A hoist's drum shaft runs in four pillow blocks, and this part carries one of them on a frame tube. The tube is 60 mm wide with 2.5 mm walls and 6 mm corner radii, and has 16 mm clearance holes under the bolts. The pillow block has a foot 190 mm long and 21 mm thick, two M14 × 45 bolts 146 mm apart with 2.5 mm washers, and its shaft axis 54 mm above the foot. A 2 mm shim lies under the foot, and the shaft axis must be 72 mm above the tube. The worst bearing presses down with about 3 kN and sideways with less than 1 kN. Indoor use; 80 are needed a year.

The tube's 2.5 mm wall would give an M14 bolt little more than one turn of thread, so the pad has to be the nut. The height left for it is 72 - 54 - 2 = 16 mm, which gives eight turns. The bolt reaches 19.5 mm below the shim, so the threads go right through and its end enters the tube's clearance hole.

I mill it from S235, which welds to the tube. It is 48 mm wide, the flat between the tube's corner radii, so both long edges sit on flat wall for the weld. At 200 mm it is 5 mm longer than the bearing's foot at each end. The two M14 threads are 146 mm apart. Fine alignment is left to the shim, so the pad stays a plain block.

CAD program (CadQuery, mm):

```python
"""Bearing pad."""

import cadquery as cq

TUBE_R = 6
CROSS_W = 60
PILLOW_BOLTS = 146
PILLOW_BOLT = 14
PAD_T = 16

result = (
    cq.Workplane("XY")
    .rect(200, CROSS_W - 2 * TUBE_R)
    .extrude(PAD_T)
    .faces(">Z")
    .workplane()
    .rarray(PILLOW_BOLTS, 1, 2, 1)
    .hole(PILLOW_BOLT)
)
```
